- The turning member of a holding brake on a 2,000 rpm motor shaft.
- A lining ring, 65 × 79 × 0.75, is bonded to each face. With the brake on, the lined ring fills a 3 mm space between two steel faces.
- It takes its torque from a hub with six blades at 60° spacing: each 8 wide, tips at 60 across, core 47 across. It must slide along the blades by the 0.2 mm air gap.
- Torque: 9 N·m.
- Low inertia is welcome.
- 1,000 a year.

Two linings of 0.75 in a 3 mm space leave 1.5 mm for the carrier. I rout it from 7075-T6 sheet of that thickness: light, flat as bought, and no blanking die to pay for. It stays bare, for the bond.

Six slots take the blades. They are 8.1 wide, so the ring slides freely. They end at 63.2 across, because their 1.6 mm corner radii must lie beyond the blade tips; otherwise the blades would ride on the corners. That still leaves metal under the whole lining, which begins at 65.

The bore is 52, so each blade bears on the slot's side from radius 26 to 30. The load there is 9 / 0.028 / 6 = 54 N on 4 × 1.5 mm, or 9 MPa, which bare aluminium stands for a brake that mainly holds. The outside is 79, level with the linings.

CAD program (FreeCAD, mm):

```python
"""Friction ring. Carries a lining on each face; the two are ground to thickness once they are bonded."""

import FreeCAD as App
import Part
from FreeCAD import Vector


def spaced(count, first=0):
    return [first + k * 360 / count for k in range(count)]


FRICTION_T = 1.5
LINING_D = 79
FRICTION_BORE = 52
BLADES = 6
BLADE_D = 60
BLADE_W = 8
BLADE_PLAY = 0.1
CORNER_R = 1.6

ring = Part.makeCylinder(LINING_D / 2, FRICTION_T)
ring = ring.cut(Part.makeCylinder(FRICTION_BORE / 2, FRICTION_T))

slot_l = BLADE_D + 2 * CORNER_R
slot_w = BLADE_W + BLADE_PLAY
slot = Part.makeBox(slot_l, slot_w, FRICTION_T, Vector(-slot_l / 2, -slot_w / 2, 0))
upright = [e for e in slot.Edges if abs(e.CenterOfMass.z - FRICTION_T / 2) < 1e-6]
slot = slot.makeFillet(CORNER_R, upright)

for angle in spaced(BLADES)[:BLADES // 2]:
    ring = ring.cut(slot.rotated(Vector(0, 0, 0), Vector(0, 0, 1), angle))

result = ring
Part.show(result)
```
